- Job: bed the square-cut end of a walking frame's cross bar on a round upright leg.
- Datum: the face of the steel fitting in the bar's end, with z along the bar toward the leg.
- The fitting's face is 25.4 mm across. It has a central recess 12 mm across and 5.5 mm deep.
- The leg is a 25.4 mm tube. Its axis crosses z at 16.5 mm and stands 0.77° off square, with the upper end nearer the bar.
- An M6 bolt runs along z, through the leg and into the fitting. It clamps the joint with 2 kN.
- The bolt must be able to take up any settling, so nothing may bottom.
- Dry indoor use.
- Needed: 4 a year.

The clamp force has to pass from a flat face to a round tube without denting either. I fill the gap with a 25.4 mm disc, hollowed to the leg's 12.7 mm radius. That leaves 3.8 mm in the middle. The two horns are cut off flat at 12 mm, so they don't run out to feather edges.

The hollow is tilted by 0.77°. Without the tilt, one edge would stand 0.34 mm off the leg. With the saddle upside down it would be 0.68 mm, and the round pilot goes in either way up. So a dot marks the upper side, which is +x in the program. It is 1.5 mm across and 0.5 mm deep, about halfway up the rim where that is lowest.

An 11.8 mm pilot centres the saddle in the recess with 0.1 mm of play all round. It is 5 mm long and stops 0.5 mm short of the bottom, so the flat back takes the whole load: 2000 N on over 370 mm², or about 5 MPa. PA12 stands that, and the bolt can take up its creep. The bolt hole is 6.5 mm.

Four pieces a year don't justify a mould, and sintered powder forms the tilted hollow without a fixture or supports.

The part in CadQuery (millimetres):

```python
"""Bar saddle."""

import math
import cadquery as cq

TUBE_D = 25.4
TUBE_R = TUBE_D / 2
TOE, LEAN = 2, 1  # the side frames open to the rear and lean together at the top
FRONT_RAKE = 6.5
BOLT_HOLE = 6.5
SADDLE_GAP, SADDLE_TIP = 16.5, 4.5  # from the leg's axis to the saddle's back, and to its tips
SADDLE_PILOT_D, SADDLE_PILOT_L, SADDLE_PLAY = 12, 5, 0.2  # in the insert's recess
LEAD_IN = 0.5
MARK_D, MARK_DEPTH = 1.5, 0.5  # dot on the rim, on the side that goes up
X, Y, Z = cq.Vector(1, 0, 0), cq.Vector(0, 1, 0), cq.Vector(0, 0, 1)


def sin(angle):
    return math.sin(math.radians(angle))


def cos(angle):
    return math.cos(math.radians(angle))


def swing(start, toward, angle):
    """The direction start, turned by angle toward a direction square to it."""
    return start * cos(angle) + toward * sin(angle)


REARWARD = swing(Y, X, TOE)
UPWARD = swing(Z, Z.cross(REARWARD), LEAN)
FRONT_UP = swing(UPWARD, REARWARD, FRONT_RAKE)
LEG_SPLAY = math.degrees(FRONT_UP.getAngle(X)) - 90
skew = LEG_SPLAY

part = (
    cq.Workplane("XY")
    .circle((SADDLE_PILOT_D - SADDLE_PLAY) / 2)
    .extrude(-SADDLE_PILOT_L)
    .faces("<Z")
    .edges()
    .chamfer(LEAD_IN)
    .union(cq.Workplane("XY").circle(TUBE_R).extrude(SADDLE_GAP - SADDLE_TIP))
)

tube = (
    cq.Workplane(cq.Plane(origin=(0, 0, SADDLE_GAP), xDir=Y, normal=swing(X, -Z, skew)))
    .circle(TUBE_R)
    .extrude(TUBE_D, both=True)
)
part = part.cut(tube).faces("<Z").workplane().hole(BOLT_HOLE)

mark = (
    cq.Workplane("YZ", origin=(TUBE_R, 0, (SADDLE_GAP - TUBE_R) / 2))
    .circle(MARK_D / 2)
    .extrude(MARK_DEPTH, both=True)  # half of it lies outside the rim
)

result = part.cut(mark)
```
